- The hinge shaft of a prosthetic knee; it turns with the knee head.
- Datum: middle of the head, along the shaft.
- Head: 32 mm wide, bore 13 mm. The shaft must not turn or creep in it.
- On each side: a 1 mm gap with a thrust washer of 15.2 mm bore, then a needle bearing without inner ring, for a 12 mm shaft, from 17.2 to 27.2 mm; its needles lie between 18.3 and 26.1 mm.
- One end carries a magnet holder, 8 mm in diameter and 6 mm long. A sensor board lies 27.3 mm from the middle.
- Assembly: the shaft goes in sideways through an empty 16 mm bearing seat, with the head already in place.
- Load: up to 5 kN at each bearing; up to 130° of swing at every bend.
- 3,000 a year; every gram swings with the leg.

The needles run directly on the shaft, so it has to be as hard as a bearing ring: 100Cr6, turned, hardened, and ground on raceways and seat in one holding.

It enters from the side, and a raceway that scraped through the press fit would be spoilt. The seat is therefore larger, 13.02 mm in the 13 mm bore, and the 12 mm raceway passes untouched. A collar, 15 mm in diameter and 0.7 mm thick, stops the shaft at its depth. It still passes the 16 mm seat and lies inside the washer's bore.

An 8 mm bore runs right through; it saves mass and takes the magnet holder. Between head and bearing centre the lever is 6.2 mm: 5 kN × 6.2 mm over 136 mm³ is about 230 MPa, low for this steel. At 53.6 mm long, the shaft ends 0.5 mm short of the sensor board.

Both outer chamfers are only 0.4 mm, at 45°, so the raceways run to 26.4 mm, 0.3 mm past the needles. Chamfers 1 mm long would begin at 25.8 mm; the needles would overhang by 0.3 mm and press on an edge.

CAD program (FreeCAD, mm):

```python
"""Knee shaft. Its seat is larger than the raceways, which pass through the head untouched; the collar sets its depth."""

import FreeCAD as App
import Part
from FreeCAD import Vector

HEAD_W = 32
SHAFT_D, SHAFT_SEAT, SHAFT_TIGHT, SHAFT_COLLAR, SHAFT_COLLAR_L, SHAFT_BORE, SHAFT_L = 12, 13, 0.02, 15, 0.7, 8, 53.6
SHAFT_LEAD = 0.4  # outer chamfers at 45 degrees, so short that the raceways reach past the needles


def half_section(*corners):
    """Half section of a turned piece through (diameter, z)."""
    points = [Vector(d / 2, 0, z) for d, z in corners]
    return Part.Face(Part.makePolygon(points + points[:1]))


end, half, seat = SHAFT_L / 2, HEAD_W / 2, SHAFT_SEAT + SHAFT_TIGHT
shaft = half_section((SHAFT_BORE, -end), (SHAFT_D - 2 * SHAFT_LEAD, -end), (SHAFT_D, SHAFT_LEAD - end), (SHAFT_D, -half), (seat - 0.6, -half), (seat, 1 - half), (seat, half), (SHAFT_COLLAR, half),
                     (SHAFT_COLLAR, half + SHAFT_COLLAR_L), (SHAFT_D, half + SHAFT_COLLAR_L), (SHAFT_D, end - SHAFT_LEAD), (SHAFT_D - 2 * SHAFT_LEAD, end), (SHAFT_BORE, end)).revolve(Vector(0, 0, 0), Vector(0, 0, 1), 360)

result = shaft
Part.show(result)
```
